A tracked mower's gear case is bolted through its side plate and the web of a channel behind it, 6 mm of steel in all. Design what goes under the bolt heads, so that the thin web does not dish.

Datum: the gearbox output axis, with u up and v across.

- Four M8 × 25 flange bolts at u = −24 and 22, v = ±32; heads 18 mm across. At least 12 mm of thread must engage in the case.
- The web is flat for 48 mm to each side of the axis, then bends begin.
- A 102 mm motor opening is centred at u = 85 and must stay clear.
- Peak track pull is 1,090 N, 90 mm outside the side plate. It adds up to about 1.3 kN to a bolt's tightening load.
- Wet and dirty surroundings.
- Quantity: 1,200 a year.

One plate under all four heads spreads their load better than four washers. I make it 6 mm thick in S235. Bending stiffness rises with the cube of thickness, so it is eight times as stiff as a 3 mm web. The bolts then pass 12 mm of steel and keep 13 mm in the case.

It is 92 mm wide, which leaves 2 mm to each bend of the channel so that it lies flat. It runs from 40 mm below the axis to 32 mm above. The motor opening begins at 85 − 51 = 34 mm, another 2 mm away. Every bolt flange lies wholly on the plate, the upper ones with 1 mm to spare.

The blank is laser cut with four 9 mm holes and 5 mm corners, and needs no bending. It is welded to the channel's web and powder coated with the frame.

The model, in CadQuery:

```python
"""Motor seat. Spreads the gear case's bolts over the post's web; the origin is on the output axis, and x points up."""

import cadquery as cq

CLEAR = {3: 3.4, 4: 4.5, 5: 5.5, 6: 6.6, 8: 9, 10: 11, 12: 13}  # ISO 273 medium, but fine for M12
PLATE = 3
LUG_T = 6
RAIL_ENDS = (-398, 96)
POST_ENDS = (RAIL_ENDS[1], 204)
SEAT_REACH = (-40, 32)  # of the plate behind the gear case's bolts, down and up from the output
GEAR_BOLTS = [(u, v) for u in (-24, 22) for v in (-32, 32)]

half = (POST_ENDS[1] - POST_ENDS[0]) / 2 - 2 * PLATE - 2
seat = (
    cq.Workplane("XY")
    .moveTo(sum(SEAT_REACH) / 2, 0)
    .rect(SEAT_REACH[1] - SEAT_REACH[0], 2 * half)
    .extrude(LUG_T)
    .edges("|Z")
    .fillet(5)
    .faces(">Z")
    .workplane(origin=(0, 0, 0))
    .pushPoints(GEAR_BOLTS)
    .hole(CLEAR[8])
)

result = seat
```
